A steel rack runs inside a 32 mm bore of hard anodised aluminium, and its teeth push it against the wall. We want a sliding pad between the two, twice per rack.

Datum is the pad's centre on the rack's flat back, which is 18 mm wide and lies 12 mm from the bore's axis. Two holes in the back, 3 mm across and 3.5 mm deep, stand 9 mm either side of the centre along the bore. Their mouths have a 0.4 mm chamfer at 45°. The rack ends 14 mm from the centre on one side; a magnet's pocket begins 15.9 mm away on the other.

One pad may have to take the whole 293 N, at up to 0.53 m/s. It is greased once, at assembly. Plan for 3,000 a year.

Acetal slides well on anodised aluminium, and at 3,000 a year a small injection mould pays for a shape with a crown, grooves and pegs in one piece.

The pad covers 26 × 18 mm. Its crown has a 15.95 mm radius and stands 3.95 mm above the flat, which leaves 0.05 mm to the bore. With one pad taking all 293 N, the mean pressure is about 0.7 MPa.

Three grooves, 1.2 mm deep, cross the crown at 6 mm spacing. The crown falls away toward the sides, so the grooves end about 3 mm short of them and hold the grease.

Two pegs, 2.8 mm across and 2.5 mm long, take the pad along with the rack. They need no fastening, because the bore keeps the pad down. The sides have 2° of draft, and the mould parts at the flat.

The part in build123d (millimetres):

```python
"""Wear pad. Its flat (z = 0) lies on the rack's back, which takes it along by two pegs; the bore, in which its greased crown runs, keeps it there."""

from build123d import *

LEAD_IN, EDGE = 0.4, 0.3
BORE_X = 17
RACK_BACK_X = 29
PAD_L = 26
PAD_W = 18
PAD_R = 15.95
PAD_GROOVES, PAD_GROOVE_PITCH, PAD_GROOVE_W, PAD_GROOVE_DEPTH = 3, 6, 2, 1.2
PEG_D = 3
PEG_PLAY = 0.2
PEG_L = 2.5
PEG_SPAN = 18
DOWN = (Align.CENTER, Align.CENTER, Align.MAX)

centre = BORE_X - RACK_BACK_X
with BuildPart() as pad:
    with BuildSketch():
        Rectangle(PAD_W, PAD_L)
    extrude(amount=centre + PAD_R + 1, taper=2)
    with Locations((0, 0, centre)):
        Cylinder(PAD_R, 2 * PAD_L, rotation=(90, 0, 0), mode=Mode.INTERSECT)
    with BuildSketch(Plane.YZ) as grooves:
        with Locations((0, centre + PAD_R)), GridLocations(PAD_GROOVE_PITCH, 0, PAD_GROOVES, 1):
            Trapezoid(PAD_GROOVE_W, 2 * PAD_GROOVE_DEPTH, 85, rotation=180)
        fillet(grooves.vertices().group_by(Axis.Y)[0], PAD_GROOVE_DEPTH / 2)
    extrude(amount=PAD_W, both=True, mode=Mode.SUBTRACT)
    with GridLocations(0, PEG_SPAN, 1, 2):
        Cylinder((PEG_D - PEG_PLAY) / 2, PEG_L, align=DOWN)
    chamfer(pad.edges().group_by(Axis.Z)[0], LEAD_IN)
    fillet(pad.edges().filter_by(GeomType.CIRCLE).filter_by_position(Axis.Z, -0.01, 0.01), EDGE)

result = pad.part
```
